The last axis of a robot ends in a reducer's turning carrier. This part gives customers a standard face for their tools. Datum: centre of the tool face, angles seen from the tool.

- Tool face to ISO 9409-1-125-6-M10: six M10 on a 125 mm circle at 0°, 60° and so on, an 80 H7 pilot, and a 10 mm dowel hole at 90°.
- The carrier's face lies 20 mm behind. It is 118 mm across and stands 7 mm out of the reducer's fixed case, with twelve M8 threads, 16 deep, on a 100 mm circle, 13° to either side of each M10 position. An 8 mm dowel hole lies on the same circle at 210°.
- A 12 mm gauge key must find the axis's zero at the rim, at 180°.
- Load: 130 kg, centred up to 0.28 m ahead; 1,000 N m of peak torque.
- Nothing but the tool's dowel may stand out of the tool face.
- 300 a year.

Almost everything is round, so the flange is turned from C45 bar, 160 mm across and 25 thick, and its holes follow on the mill. C45 holds M10 threads through many tool changes without hardening.

A recess of 118 mm, 5 deep, centres it on the carrier, and the 80 mm pilot is 8 deep on the other side. Twelve M8 screws sink into counterbores 9 mm deep, so their 8 mm heads stay below the face, with 11 mm of steel under them. At about 25 kN each, friction holds 12 × 25 × 0.12 × 0.05 = 1.8 kN m, against a peak of 1.0. The dowel only clocks the flange.

Tool threads are 16 mm deep and lie between pairs of counterbores, with nearly 6 mm of wall. They are cut with a bottoming tap in holes 19 deep, whose drill points pass the corner of the carrier's recess with about 0.5 mm of steel. Threads of 18 mm with the usual run-out would need holes 22.5 mm deep, 2.5 past the recess's floor, which would open its wall in six places, each 4.7 mm wide and 2.5 high. A notch through the rim takes the gauge key. It is 9 mm deep with corners of 5 mm radius, which gives it straight flanks 12 mm apart for the first 4 mm and leaves 3.5 mm of steel before the M10 thread. A notch only 4 mm deep would be 11.7 mm wide at its mouth and 2 at its floor, and a 12 mm key wouldn't enter. The surface is blackened, which leaves the fits as machined.

The model, in CadQuery:

```python
"""Tool flange. The origin is the centre of its back, on the carrier's side; the tool face lies at z = 25 and looks along +z."""

import math
import cadquery as cq

TAP_DRILL = {10: 8.5}
CLEARANCE = {6: 6.6, 8: 9}  # ISO 273 medium
LEAD_IN = 1
J6_CARRIER, J6_PCD = 118, 100
J6_FACE = 245
FLANGE_FACE, FLANGE_D, FLANGE_PCD, FLANGE_PILOT = 265, 160, 125, 80  # ISO 9409-1-125-6-M10, pilot H7
NOTCH_W = 12
RECESS = 5  # for a reducer's carrier
FLANGE_T = FLANGE_FACE - J6_FACE + RECESS
BORE, PILOT_DEPTH = 40, 8


def evenly(count, start=0):
    return [start + 360 * k / count for k in range(count)]


def ring(pcd, angles):
    return [(pcd / 2 * math.cos(math.radians(a)), pcd / 2 * math.sin(math.radians(a))) for a in angles]


# Half the section of the turned piece, (r, z)
outside_r, recess_r, bore_r, pilot_r = FLANGE_D / 2, J6_CARRIER / 2, BORE / 2, FLANGE_PILOT / 2
pilot_z = FLANGE_T - PILOT_DEPTH
profile = [
    (outside_r - LEAD_IN, 0),
    (outside_r, LEAD_IN),
    (outside_r, FLANGE_T - LEAD_IN),
    (outside_r - LEAD_IN, FLANGE_T),
    (pilot_r + LEAD_IN, FLANGE_T),
    (pilot_r, FLANGE_T - LEAD_IN),
    (pilot_r, pilot_z),
    (bore_r + LEAD_IN, pilot_z),
    (bore_r, pilot_z - LEAD_IN),
    (bore_r, RECESS + LEAD_IN),
    (bore_r + LEAD_IN, RECESS),
    (recess_r, RECESS),
    (recess_r, LEAD_IN),
    (recess_r + LEAD_IN, 0),
]
part = cq.Workplane("XZ").polyline(profile).close().revolve(360, (0, 0, 0), (0, 1, 0))

# Holes by which the workpiece is screwed to the machine's table
part = (
    part.faces(">Z").workplane(origin=(0, 0, 0))
    .pushPoints(ring(130, evenly(3, 30)))
    .hole(CLEARANCE[6])
)

# carrier screws
part = (
    part.faces(">Z").workplane(origin=(0, 0, 0))
    .pushPoints(ring(J6_PCD, evenly(6, 13) + evenly(6, -13)))
    .cboreHole(CLEARANCE[8], 14, 9)
)

# tool screws
part = (
    part.faces(">Z").workplane(origin=(0, 0, 0))
    .pushPoints(ring(FLANGE_PCD, evenly(6)))
    .cboreHole(TAP_DRILL[10], 10, 16, FLANGE_T - RECESS - 1)  # bottoming tap; the holes stay clear of the recess
)

# dowel
part = (
    part.faces(">Z").workplane(origin=(0, 0, 0))
    .pushPoints(ring(FLANGE_PCD, [90]))
    .hole(10, 10)
)

# carrier dowel
part = (
    part.faces(">Z").workplane(origin=(0, 0, 0))
    .pushPoints(ring(J6_PCD, [210]))
    .hole(8)
)

# zero notch, which takes a gauge key; it runs inward from the rim
notch_l = 9  # 4 mm of straight flank before its round corners
notch = (
    cq.Workplane("XY")
    .box(notch_l + NOTCH_W, NOTCH_W, FLANGE_T + 2, centered=(True, True, False))
    .edges("|Z").fillet(5)
    .translate((-FLANGE_D / 2 - (NOTCH_W - notch_l) / 2, 0, -1))
)

result = part.cut(notch)
```
